- A robot's emergency stop button sits in a 3 mm plastic panel at the tail. People hit it hard, or kick it. This part keeps the panel from breaking.
- Datum: the button's axis and the panel's inner face.
- A steel wall lies 38 behind the datum face, with free space in between.
- Button: 22 mm type, in a 22.3 hole. Its body reaches 31 behind the datum face. Its nut is 4 thick and 29 over the corners, and has thread to spare for another 3 mm of grip.
- A second button sits 40 to one side; its nut reaches 14.5 from its own axis.
- A lamp board starts 18 above the axis.
- Blow: 500 N straight on.
- Damp air inside the tail.
- 200 a year.

The blow should go into the steel wall, not the plastic, so the part is a channel: a face behind the panel and two legs that stand on the wall. It is 2 mm S235, laser-cut, folded twice and zinc plated against the damp.

The legs end exactly 38 behind the panel. Each is 30 wide, so 500 N presses them with 500 / 120 mm² = 4 MPa. The button's own nut clamps the face through a 22.3 hole, and no other fastener is needed.

The channel is 42 wide outside and 38 inside, which leaves room for the nut's 29 over corners. Its outer side ends 21 from the axis, 4.5 short of the neighbouring button's nut. At 30 high it reaches 15 above the axis, 3 under the lamp board. The ends stay open for the button's leads.

The part in build123d (millimetres):

```python
"""Stop bracket. Clamped behind the tail's wall by the stop button's nut; its legs stand on the bulkhead, and take a blow on the button. Its face is z = 0"""

import math
from build123d import *

SHEET = 2
BULKHEAD = 5
HULL_X = 358
END_X = HULL_X + BULKHEAD
PANEL_HOLE = 22.3
WALL = 3
TAIL_X = 404
STOP_BRACKET = (42, 30)  # width and height of the steel channel behind the stop button


def outline(points, plane=Plane.XY):
    """A face through (u, v) or (u, v, corner radius) points."""
    face = Face(Wire.make_polygon([Vector(*p[:2]) for p in points]))
    for p in points:
        if len(p) > 2:
            face = face.fillet_2d(p[2], [min(face.vertices(), key=lambda v: math.dist((v.X, v.Y), p[:2]))])
    return plane.from_local_coords(face if face.normal_at().Z > 0 else -face)


def both_sides(half):
    """Points of one half, followed by their mirror images across u = 0."""
    return [*half, *[(-p[0], *p[1:]) for p in reversed(half)]]


half, reach = STOP_BRACKET[0] / 2, TAIL_X - WALL - END_X
with BuildPart() as bracket:
    extrude(outline(both_sides([(half - SHEET, -SHEET, SHEET), (half - SHEET, -reach), (half, -reach), (half, 0, 2 * SHEET)][::-1]), Plane.XZ), STOP_BRACKET[1] / 2, both=True)
    Hole(PANEL_HOLE / 2)

result = bracket.part
```
